Operators of the warp tying machine set the needle stroke by turning a small eccentric with their fingers. You are designing the knob that carries it.

The knob turns on a fixed 4.96 mm pin that stands square to the right side plate. Distances are from that plate's inner face. The eccentric is a ring 4 mm thick with a 9 mm bore; it has to sit between 16 and 20 mm and turn with the knob. At 20 mm a spring presses on the knob through a washer, 10 mm outside, and pushes it against the plate with about 20 N. That friction must keep the setting.

A lifting tab comes down over the knob at each knot, to 6.8 mm above the pin's axis. It covers everything from 8.8 to 23 mm. Only the eccentric may touch it.

Hands are oily and there is lint. Make 300 a year.

The knob is a stepped sleeve, 20 mm long with a 5 mm bore, turned from free-cutting steel and nickel plated against oily hands.

The tab sets the steps. Under it the body is 13 mm across, so its top is 6.5 mm above the axis, 0.3 mm below the tab's lowest point. The knurled rim, 16.5 mm across, lies from 2.5 to 8 mm off the plate. There it is beside the tab, with 0.8 mm between them, and can be larger for the fingers.

A 12 mm face bears on the plate and holds the knurl clear of it. With 20 N and friction of 0.15, it resists at a mean radius of 4.25 mm with about 13 N mm, and the washer's end at 3.5 mm with about 10. Turning against both takes 23 / 8.25 = 3 N at the rim: easy by hand, yet enough to keep the setting.

At the far end a spigot of 8.96 mm, 4 mm long, takes the eccentric, with a thin gap for solder.

CAD program (CadQuery, mm):

```python
"""Stop adjuster."""

import cadquery as cq

RUN = 0.04
ADJUSTER_X = 32
NEEDLE_STOP_T = 4
RIGHT_PLATE_X = 52
ADJUSTER_KNURL = (16.5, 44, 49.5)


def make_stop_adjuster():
    """Knurled; it turns the needle stop, and the spring beside it keeps the setting.

    The plate's inner face lies at z = 52, and the brief's distances run from there toward -z.
    """
    rim, start, end = ADJUSTER_KNURL
    bore, lead = 5, 0.3
    return (
        cq.Workplane("XY", origin=(0, 0, ADJUSTER_X))
        .circle((9 - RUN) / 2)
        .extrude(NEEDLE_STOP_T)
        .faces(">Z")
        .workplane()
        .circle(13 / 2)
        .extrude(start - ADJUSTER_X - NEEDLE_STOP_T)
        .faces(">Z")
        .workplane()
        .circle(rim / 2)
        .extrude(end - start)
        .faces(">Z")
        .workplane()
        .circle(12 / 2)
        .extrude(RIGHT_PLATE_X - end)
        # a lead-in at both ends
        .faces("<Z or >Z")
        .edges()
        .chamfer(lead)
        .faces(">Z")
        .workplane()
        .hole(bore)
    )


result = make_stop_adjuster()
```
